A small quadcopter has one arm on each side, and each arm carries a front and a rear motor. Coordinates are in mm from the middle of the aircraft, x outward and y rearward.

- One shape must serve both sides. The two arms butt at x = 0.
- Two flat plates clamp the arm, with a 9.9 mm sleeve through it at (20, 0) and an M2 screw at (8, 0).
- Motor axes: (95.5, -37) and (82, 97). Each motor is 24.4 across and has four M2 holes on a 12 mm circle. The sides of the hole squares lie at -25.4° (front) and 57.4° (rear) to x.
- Each shaft, 3 mm thick, ends 0.4 mm below the motor's face.
- Screw heads 5.7 mm across lie beside the arm at (10, ±10).
- Three 1.5 mm wires lie side by side along each leg.
- Load: 9 N upward at each motor, with vibration and crashes.
- 2,000 a year.

One shape for both sides means a flat part with no top or bottom, so it is routed from 4 mm 7075-T6 sheet in one set-up and turned over for the other side. This alloy springs back from knocks that would leave a softer one bent.

The legs are 7.4 mm wide, which gives three wires a flat bed. They flare toward the sleeve, to 13.4 mm in front and 14.6 mm behind. The rear leg is worst where its flare ends, 71 mm from the motor: 9 x 71 / 19.7 = 32 MPa.

The tongue is 12.6 mm wide and passes about 0.8 mm from the screw heads. The sleeve's hole is 10 mm, 0.1 mm clear.

Each motor pad has a 6 mm hole for the shaft's end. It runs out to a point about 18 mm from the axis, 6 mm beyond the motor, so the arm meets an obstacle in line with the leg before the motor does. It does not shield the front motors from one straight ahead: there the pad reaches 9.3 mm from the axis and the motor 12.2 mm, so the motor is hit first. A window lightens that point.

The part in CadQuery (millimetres):

```python
"""Arm. The left arm; turned over, it is the right one."""

import math
import cadquery as cq

ARM_T = 4
FRONT_MOTOR, REAR_MOTOR = (95.5, -37), (82, 97)
BOLT_X, BOLT_HOLE = 20, 10                  # a bicycle chainring bolt's sleeve, 0.1 clear
ARM_SCREW_X = 8                             # M2 through each arm's tongue
M2_HOLE = 2.2
LEG_W, TONGUE_W, FLARE_FROM = 7.4, 12.6, 10
LEGS = {"front": dict(root=(BOLT_X, -1.2), motor=FRONT_MOTOR, root_w=13.4, flare_to=35),
        "rear": dict(root=(BOLT_X, 0), motor=REAR_MOTOR, root_w=14.6, flare_to=44)}
MOTOR_PCD, PAD_HOLE = 12, 6                 # 2004 motor face: four M2 on a 12 mm circle
PAD = [(-11.5, LEG_W / 2, 8), (-5.4, 7.7, 3), (0, 6.3, 5), (5.6, 7.7, 3)]      # one flank, from the motor's axis
PAD_TIP, PAD_WINDOW = (19.5, 0, 1.3), [(8, -4, 1.2), (15.4, 0, 1.2), (8, 4, 1.2)]


def rounded(corners):
    """A flat outline through corners (x, y, radius)."""
    points, turns = [cq.Vector(x, y) for x, y, _ in corners], []
    for k, (p, (_, _, r)) in enumerate(zip(points, corners)):
        a, b = (points[k - 1] - p).normalized(), (points[(k + 1) % len(points)] - p).normalized()
        half = a.getAngle(b) / 2
        run = r / math.tan(half)
        turns.append((p + a * run, p + (a + b).normalized() * (r / math.sin(half) - r), p + b * run, b))
    first = turns[0][2]
    outline = cq.Workplane("XY").moveTo(first.x, first.y)
    for (_, _, last, way), (start, middle, end, _) in zip(turns, turns[1:] + turns[:1]):
        assert (start - last).dot(way) > 0, f"the radii at {last} overlap"
        outline = outline.lineTo(start.x, start.y).threePointArc((middle.x, middle.y), (end.x, end.y))
    return outline.close()


def leg_angle(leg):
    (x0, y0), (x1, y1) = LEGS[leg]["root"], LEGS[leg]["motor"]
    return math.atan2(y1 - y0, x1 - x0)


def on_leg(leg, along, across, start="root"):
    """A point measured along a leg of the left arm, from its root or its motor."""
    x, y = LEGS[leg][start]
    c, s = math.cos(leg_angle(leg)), math.sin(leg_angle(leg))
    return x + along * c - across * s, y + along * s + across * c


def leg_half(leg, along):
    share = max(0, (LEGS[leg]["flare_to"] - along) / (LEGS[leg]["flare_to"] - FLARE_FROM))
    return (LEG_W + (LEGS[leg]["root_w"] - LEG_W) * share) / 2


def flank(leg, side):
    """Two points on the flare at one side of a leg."""
    return [on_leg(leg, u, side * leg_half(leg, u)) for u in (FLARE_FROM, LEGS[leg]["flare_to"])]


def meet(first, second):
    (a, b), (c, d) = [[cq.Vector(*p) for p in line] for line in (first, second)]
    p = a + (b - a) * ((c - a).cross(d - c).z / (b - a).cross(d - c).z)
    return p.x, p.y


def motor_holes(leg, sides=(1, -1)):
    offset = MOTOR_PCD / 2 * math.cos(math.radians(45))
    return [on_leg(leg, u, side * offset, "motor") for side in sides for u in (-offset, offset)]


ARM_HOLES = motor_holes("front") + motor_holes("rear") + [(ARM_SCREW_X, 0)]


def leg_outline(leg):
    pad = [(u, -v, r) for u, v, r in PAD] + [PAD_TIP] + PAD[::-1]
    return [(*flank(leg, -1)[1], 60), *[(*on_leg(leg, u, v, "motor"), r) for u, v, r in pad], (*flank(leg, 1)[1], 60)]


tongue = [[(0, y), (1, y)] for y in (-TONGUE_W / 2, TONGUE_W / 2)]
corners = [(*tongue[0][0], 0.5), (*meet(tongue[0], flank("front", -1)), 6), *leg_outline("front"), (*meet(flank("front", 1), flank("rear", -1)), 4),
           *leg_outline("rear"), (*meet(tongue[1], flank("rear", 1)), 5), (*tongue[1][0], 0.5)]

arm = rounded(corners).extrude(ARM_T)
for leg in LEGS:
    window = [(*on_leg(leg, u, v, "motor"), r) for u, v, r in PAD_WINDOW]
    arm = arm.cut(rounded(window).extrude(ARM_T))
arm = (
    arm.faces(">Z").workplane(origin=(0, 0, 0))
    .pushPoints([(BOLT_X, 0)]).hole(BOLT_HOLE)
    .pushPoints([FRONT_MOTOR, REAR_MOTOR]).hole(PAD_HOLE)
    .pushPoints(ARM_HOLES).hole(M2_HOLE)
)

result = arm
```
